A water cannon stands on a welded stainless 304 pedestal, around its own supply pipe. Two upright side plates, 12 mm thick, carry it fore and aft, but they are weak sideways. Add the piece that braces them.

Origin: the pipe's vertical axis, at the top of the pedestal's base plate. The side plates' inner faces are at x ±105. They narrow from 316 mm long at the base to 228 at the top. The underside of the upper plate is at height 280. The pipe is 168 mm across and enters from the rear through an elbow, so the rear must stay open. Fillet welds run along the side plates' feet and tops.

With the cannon turned sideways, its recoil pushes the pedestal with 11 kN along x. It stands in spray. One per machine, 40 a year.

Without a brace, the two side plates would sway as a frame. Each would take 5.5 kN over a height of 280 mm, about 770 N m at its ends, which makes 141 MPa at the narrow top. A plate across them takes the same push edgewise, and is most bent at its top and bottom, where the cut corners leave 186 mm of its width. That makes 11 kN / (186 × 12 mm) = 4.9 MPa of shear and 11 kN × 140 mm / 69,200 mm³ = 22 MPa of bending.

It stands in front of the pipe, since the elbow comes in from the rear. The plate fills the frame: 210 mm wide and 280 mm high. It is welded to the base plate and the upper plate, and its upright edges lie against the side plates. I keep to 12 mm, like the side plates, and to 304, like its neighbours.

All four corners are cut off by 12 mm at 45°. They pass over the fillet welds at the side plates' ends, so the web sits square without grinding. It is a plain laser-cut blank.

The model, in CadQuery:

```python
"""Pedestal web. y points forward, and the front face is drawn at y = 0; in the pedestal it stands 108 mm ahead of the pipe's axis, which leaves 12 mm between web and pipe."""

import cadquery as cq

HULL_TOP = 638
PEDESTAL_T = 12
CHEEK_X = 105
COLLAR_Z = 930

CHEEK_HEIGHT = COLLAR_Z - HULL_TOP - PEDESTAL_T

result = (
    cq.Workplane("XZ", origin=(0, 0, CHEEK_HEIGHT / 2))
    .rect(2 * CHEEK_X, CHEEK_HEIGHT)
    .extrude(PEDESTAL_T)
    .edges("|Y")
    .chamfer(12)
)
```
